Inside a robot's elbow, motor leads hang beside a bare drive shaft. They must never touch it.

- Datum: the face of a bulkhead boss from which the shaft emerges toward the leads.
- The shaft is 32 mm in diameter and turns at up to 3,400 rpm.
- Leads cross it anywhere up to 85 mm from the datum.
- The boss has a 38.1 mm bore, 13 mm deep, concentric with the shaft. The shaft's bearing begins 14 mm behind the datum and its ring must stay free.
- The load is only the leads' own weight and push.
- Dry, closed housing; not opened in normal service.
- 300 a year.

A fixed tube round the shaft keeps the leads away whatever way they sag. Drawn aluminium tube of 38 × 1.5 mm fits the boss with 0.1 mm of play for adhesive, and leaves 1.5 mm all round the 32 mm shaft if it stands true.

It is 112 mm long: 12 mm glued into the boss, ending 2 mm from the bearing, and 100 mm standing out, so it covers the crossing leads with 15 mm to spare. It is held at one end only, which is enough for a few light cables.

It must be glued in straight. Drawn tube varies by about 0.1 mm either way, so the play may reach 0.2 mm. Over the 12 mm seat that lets the free end stand 0.1 + 0.2 × 100 / 12 = 1.8 mm off centre, where it would rub on the shaft. A mandrel in the bearing's seat therefore keeps the tube in line until the adhesive has cured; shaft and bearing go in afterwards. A tube too tight for the bore is eased with emery cloth.

Nothing needs machining. The tube is sawn to length and tumbled, so its ends don't cut the leads' sheaths. There are no screws that could work loose beside the shaft.

CAD program (FreeCAD, mm):

```python
"""Shaft guard. It keeps the leads in the elbow off the drive shaft.

z runs along the shaft. The boss's face, the brief's datum, is at z = 10; the tube stands out from it toward -z, and the bearing lies toward +z.
"""

import FreeCAD as App
import Part
from FreeCAD import Vector

GUARD_D = 38
GUARD_WALL = 1.5
GUARD_Y = (-90, 22)


def rod(d, start, end):
    return Part.makeCylinder(d / 2, abs(end - start), Vector(0, 0, min(start, end)))


guard = rod(GUARD_D, *GUARD_Y).cut(rod(GUARD_D - 2 * GUARD_WALL, *GUARD_Y))

result = guard
Part.show(result)
```
